Cooling water enters our blotting unit here, through a hose of 8 mm bore and 12 mm outside diameter. Take the port block's rear face as zero.

Inwards, the port is 10 mm in diameter to 16.2 mm deep, with a 7 x 1.5 mm O-ring at its bottom. An 8 mm bore follows, and a cross passage opens at 20 mm. A 4 mm locking screw crosses the port 7 mm deep, its axis 6 mm beside the port's. Outwards, the shell has a 12 mm hole. The lid's skirt ends 24.5 mm out, and the hose must stop behind it.

Flow is 0.5 to 1 L/min from 0.1 bar, and most of that pressure should be lost here, ahead of the cooling channel. A shut outlet gives 3 bar. Pushing on the hose takes up to 100 N; twisting it must not loosen anything. Quantity: 300 a year.

Acetal suits a part that swivels in water, and 300 a year suit turning from rod.

The 9.9 mm stem guides it in the port. Its 7.6 mm neck squeezes the O-ring into 1.2 mm, or 20%, and ends 19 mm deep, short of the cross passage. The locking screw lies in a groove 4 mm wide and overlaps the stem by about 1 mm. It holds the 24 N that 3 bar puts on the port, yet lets the nipple turn.

Outside, an 11 mm shank seats on the block and takes the push. It ends at 25.5 mm, so the hose stops 1 mm behind the skirt. Three barbs follow, 10 mm at the crests and 8 mm at the roots.

The bore is 5.5 mm except for the last 10 mm, which is 2.5 mm. A 3 mm bore there would run at 2.4 m/s at 1 L/min and lose about 0.04 bar. That is less than half of the 0.1 bar, at least 0.01 bar short of losing most of it here. At 1 L/min the 2.5 mm bore runs at 3.4 m/s and loses 0.04 x (3 / 2.5)^4, or about 0.08 bar, which is most of it.

The part in build123d (millimetres):

```python
"""Inlet nipple."""

from build123d import *

STEM_D, STEM_L, NECK_D, NECK_L = 9.9, 14, 7.6, 19
KEEPER_BACK = 7
SHANK_D, NIPPLE_D, NIPPLE_L, BARB_ROOT_D, BARB_L, BARB_BACK, BARBS = 11, 10, 40.5, 8, 5, 1.2, 3
SHANK_L = NIPPLE_L - BARBS * BARB_L  # its shoulder stops the hose behind the lid's skirt
CRESTS = [NIPPLE_L + BARB_BACK - (i + 1) * BARB_L for i in range(BARBS)]
INLET_BORE = 2.5
OUTLET_BORE = 5.5
THROTTLE_L = 10  # length of the inlet's narrow bore
M4 = 4
EDGE = 0.5
UP = (Align.CENTER, Align.CENTER, Align.MIN)
DOWN = (Align.CENTER, Align.CENTER, Align.MAX)


def rim(part, z, d):
    """The round edge of diameter d at height z."""
    return [e for e in part.edges().filter_by(GeomType.CIRCLE)
            if abs(e.arc_center.Z - z) < 0.01 and abs(2 * e.radius - d) < 0.01]


bore = INLET_BORE

with BuildPart() as nipple:
    Cylinder(STEM_D / 2, STEM_L, align=DOWN)
    chamfer(rim(nipple, -STEM_L, STEM_D), EDGE / 2)
    with Locations((0, 0, -KEEPER_BACK)):
        Cylinder(STEM_D / 2, M4, mode=Mode.SUBTRACT)
    Cylinder(NECK_D / 2, NECK_L, align=DOWN)
    chamfer(rim(nipple, -NECK_L, NECK_D), EDGE)
    Cylinder(SHANK_D / 2, SHANK_L, align=UP)
    Cylinder(NIPPLE_D / 2, CRESTS[-1], align=UP)
    with Locations([(0, 0, z) for z in CRESTS]):
        Cone(NIPPLE_D / 2, BARB_ROOT_D / 2, BARB_L - BARB_BACK, align=UP)
        Cone(BARB_ROOT_D / 2, NIPPLE_D / 2, BARB_BACK, align=DOWN)
    Hole(bore / 2)
    with Locations((0, 0, -NECK_L)):
        Cylinder(OUTLET_BORE / 2, NECK_L + NIPPLE_L - THROTTLE_L, align=UP, mode=Mode.SUBTRACT)

result = nipple.part
```
